The wrist of a robot arm has a service hatch over its motor plugs. Seal it against dust and a damp cloth; traces of gear grease may reach the seal from inside.

Measure from the hatch's middle, seen from inside the wrist. The hatch is a flat 2 mm aluminium sheet, 80 mm wide and 74 high, with 8 mm corners and M3 screws at ±28 across and ±32.5 up. The machined face under it has a window 55 wide and 56 high, its middle 5.5 mm to the right. A round pocket 12 mm across lies 27 mm to the left and 22 up, and must stay open over its middle 10 mm for an earth tag. With the screws tight the hatch stands 0.8 mm off the face.

Technicians will refit it without looking which way round it goes. 300 a year.

A flat gasket of soft closed-cell NBR sponge, 1.5 mm thick and cut on a steel-rule die, suits two flat faces. NBR stands grease. A solid 1 mm sheet would be too stiff. Squeezed to 0.8 mm it gives up a fifth of its thickness, which takes about 1 MPa or more, or 1.9 kN over the gasket's 1900 mm². Under that load the 2 mm hatch would bow about 0.7 mm between its four screws, far more than the 0.2 mm of squeeze, so the seal could open midway. At 0.8 mm the sponge presses with about 0.1 MPa, and the hatch bows less than 0.1 mm. Sponge can't stop tight screws, so the screw holes are 5 mm and a steel ring is glued into each, 5 mm across, 3.4 mm inside and 0.8 mm thick. The hatch then comes to rest at 0.8 mm.

The outside follows the hatch, 80 x 74 mm with 8 mm corners. The opening is 68 x 58 mm and centred, although the window is not. It has to clear the window's edge at 33 mm on the right and the pocket's edge at 33 mm on the left. At 34 mm each way it does both, and the gasket fits either way round and either face up.

The bands are 6 mm wide at the sides and 8 mm above and below. The screw holes, 5 mm, would leave only 1 mm of rubber toward the opening, so a round lug, 10 mm across, gives each 2.5 mm. Toward the hatch's edge each has 2 mm. The lugs reach about 0.5 mm over the edges of window and pocket, and clear the pocket's middle 10 mm by 0.5 mm. The gasket can shift 0.2 mm on its screws, so lugs 11 mm across, which clear it by only 0.05 mm, could reach into it. The model below is the sponge before it is squeezed, without the steel rings.

The model, in CadQuery:

```python
"""Hatch gasket."""

import cadquery as cq

GASKET = 1.5  # soft closed-cell NBR sponge, before it is squeezed to 0.8
RING_D = 5  # a steel ring, 3.4 inside and 0.8 thick, is glued into each screw hole
LUG_D = 10  # it clears the middle of the earth tag's pocket by 0.5


def corners(a, b):
    return [(i * a, j * b) for i, j in ((1, 1), (-1, 1), (-1, -1), (1, -1))]


HATCH = (80, 74, 8)
HATCH_WINDOW = (55, 56, 6)
HATCH_SCREWS = corners(28, 32.5)


def oblong(w, h, r):
    return cq.Workplane("XY").rect(w, h).extrude(GASKET).edges("|Z").fillet(r)


outer = oblong(*HATCH)
inner = oblong(HATCH[0] - 12, HATCH_WINDOW[1] + 2, HATCH_WINDOW[2])
points = HATCH_SCREWS

# the lugs stand into the window around the screws
lugs = cq.Workplane("XY").pushPoints(points).circle(LUG_D / 2).extrude(GASKET)

result = (
    outer.cut(inner.cut(lugs))
    .faces(">Z")
    .workplane(origin=(0, 0, GASKET))
    .pushPoints(points)
    .hole(RING_D)
)
```
